Background: the last roll joint of a robot arm is a flat reducer, bolted together in layers. This layer carries the motor and closes the reducer's lower side.

Heights count from the motor's mounting face.
- Motor: NEMA 14, with a 22 mm boss 2 mm high and four M3 threads on a 26 mm square.
- Above lies a gear ring, 70 mm across. Its needle rollers, 2 mm thick on a 51 mm circle, stand on this layer.
- A gear disc of 25 mm radius orbits from 2.75 mm up, over the motor's screws.
- Four M3 bolts on a 62 mm circle hold the stack; two of them also hold the arm's link.
- A bearing elsewhere centres the motor's shaft, so the motor must be free to shift 0.3 mm sideways until the bolts are tight.
- Peak torque passed to the link: 2 N m.
- Two are needed a year.

A plate of 2.28 mm fits the space: it is thicker than the motor's 2 mm boss and stays about 0.5 mm under the disc. It is a 70 mm round of 6061 aluminium, laser-cut, with the pilot hole bored to 22.03 mm.

The disc sweeps over the motor's screws, so they are countersunk and sunk a further 0.2 mm. That takes 1.86 mm of the thickness. The sinks end 22 mm from the centre, inside the needles' circle, so the needles stand on flat metal.

The bolt holes are 3.6 mm, which gives an M3 bolt 0.3 mm each way. The boss fixes plate to motor, and the pair finds its place from the shaft. Once tight, the joint works by friction: 2 N m at 31 mm on the two link bolts is only 32 N each.

The model, in FreeCAD:

```python
"""Tool motor plate."""

import math
import FreeCAD as App
import Part
from FreeCAD import Vector

THIN = 2.28
M3_CLEAR = 3.4
SCREW_PLAY = 0.4
COUNTERSINK = {2.5: 5.6, 3: 6.72, 4: 7.5}
MOTOR_SCREW_SINK = 0.2  # keeps the heads under the disc that sweeps over them
LEAD_IN = 0.3
STACK_D, RIM_R = 70, 31
PILOT_HOLE = 22.03
FLOAT_HOLE = 3.6
FORK_W = 40
FORK_LIFT = 3
FORK_H = 39
FORK_DROP = FORK_H - FORK_LIFT
FORK_SCREW_X, FORK_SCREW_Z = 15.5, 4.8
FRAMES = {17: dict(side=42.3, pitch=31, screw=3, tapped=4.5), 14: dict(side=35.2, pitch=26, screw=3, tapped=4), 11: dict(side=28.2, pitch=23, screw=2.5, tapped=2.5)}
ENCODER_D = 22
MOTORS = {name: FRAMES[size["nema"]] | dict(encoder_d=ENCODER_D, heads=0) | size for name, size in {
    "Shoulder": dict(nema=17, corners=(4, 5), length=35, front=10, rear=8, encoder=21, shaft=18.6, torque=0.3, amps=1.0, winding=(4.8, 7), grams=290),
    # The long high-torque type; its encoder lies in a notch of the link's plates
    "Arm roll": dict(nema=11, corners=(1.5, 4), length=45, front=7, rear=8, encoder=13, encoder_d=20, shaft=10, torque=0.12, amps=1.0, winding=(3.5, 3), grams=185),
    "Elbow": dict(nema=14, corners=(2, 4.5), length=35, front=7, rear=9, heads=0.5, encoder=15.5, shaft=18.6, torque=0.18, amps=1.0, winding=(3.5, 4.5), grams=195),
    "Roll": dict(nema=11, corners=(1.5, 4), length=31, front=7, rear=8, heads=1, encoder=15.5, shaft=10, torque=0.06, amps=0.67, winding=(5.6, 4.2), grams=125),
    "Wrist": dict(nema=14, corners=(3, 3), length=31, front=7, rear=7, heads=1, encoder=15.5, shaft=10, torque=0.14, amps=0.8, winding=(4.8, 5), grams=170),
    # Its encoder lies in the deep rear cap
    "Tool": dict(nema=14, corners=(2, 4.5), length=35, front=10, rear=15, encoder=0, shaft=10, torque=0.06, amps=0.6, winding=(5, 4), grams=140),
}.items()}
FLIP = App.Placement(Vector(0, 0, 0), App.Rotation(Vector(1, 0, 0), 180))


def polar(r, angle, centre=(0, 0)):
    return centre[0] + r * math.cos(math.radians(angle)), centre[1] + r * math.sin(math.radians(angle))


def circle_of(r, count, start=0):
    return [polar(r, start + 360 * k / count) for k in range(count)]


def grid_of(w, h, centre=(0, 0)):
    return [(centre[0] + i * w / 2, centre[1] + j * h / 2) for i in (-1, 1) for j in (-1, 1)]


def at_height(points, z):
    return [Vector(x, y, z) for x, y in points]


def with_lead_in(d):
    """The sizes of a fitting hole with a chamfered mouth."""
    return dict(radius=d / 2, counter_sink_radius=d / 2 + LEAD_IN, counter_sink_angle=90)


def counter_sink_hole(radius, counter_sink_radius, counter_sink_angle):
    """The cutter of a countersunk through hole, with its mouth at the origin and going down."""
    depth = (counter_sink_radius - radius) / math.tan(math.radians(counter_sink_angle / 2))
    sink = Part.makeCone(radius, counter_sink_radius, depth, Vector(0, 0, -depth))
    bore = Part.makeCylinder(radius, 2 * THIN, Vector(0, 0, -depth - 2 * THIN))
    return bore.fuse(sink)


RIM_HOLES = circle_of(RIM_R, 4)
FOOT_HOLES = [(side * FORK_SCREW_X, FORK_SCREW_Z - FORK_DROP) for side in (-1, 1)]


def rim_holes(footed):
    return RIM_HOLES[:3] if footed else RIM_HOLES


def bolt_holes(footed):
    return rim_holes(footed) + (FOOT_HOLES if footed else [])


def disc(r, centre=Vector(0, 0, 0)):
    return Part.Face(Part.Wire(Part.makeCircle(r, centre)))


def stack_outline(footed, hole=M3_CLEAR):
    """Every layer of a stack has this outline; a bending joint's has a foot for the fork."""
    outline = disc(STACK_D / 2)
    if footed:
        foot = Part.makePlane(FORK_W, FORK_DROP, Vector(-FORK_W / 2, -FORK_DROP, 0))
        outline = outline.fuse(foot).removeSplitter()
    return outline.cut([disc(hole / 2, p) for p in at_height(bolt_holes(footed), 0)])


def motor_holes(motor):
    return grid_of(MOTORS[motor]["pitch"], MOTORS[motor]["pitch"])


motor = "Tool"
footed = False

screw = MOTORS[motor]["screw"]
plate = stack_outline(footed, FLOAT_HOLE).extrude(Vector(0, 0, THIN))
pilot = counter_sink_hole(**with_lead_in(PILOT_HOLE))  # NEMA centring boss
plate = plate.cut(pilot.transformed(FLIP.toMatrix()))
screw_hole = counter_sink_hole((screw + SCREW_PLAY) / 2, COUNTERSINK[screw] / 2 + MOTOR_SCREW_SINK, counter_sink_angle=90)
plate = plate.cut([screw_hole.translated(p) for p in at_height(motor_holes(motor), THIN)])

result = plate.removeSplitter()
Part.show(result)
```
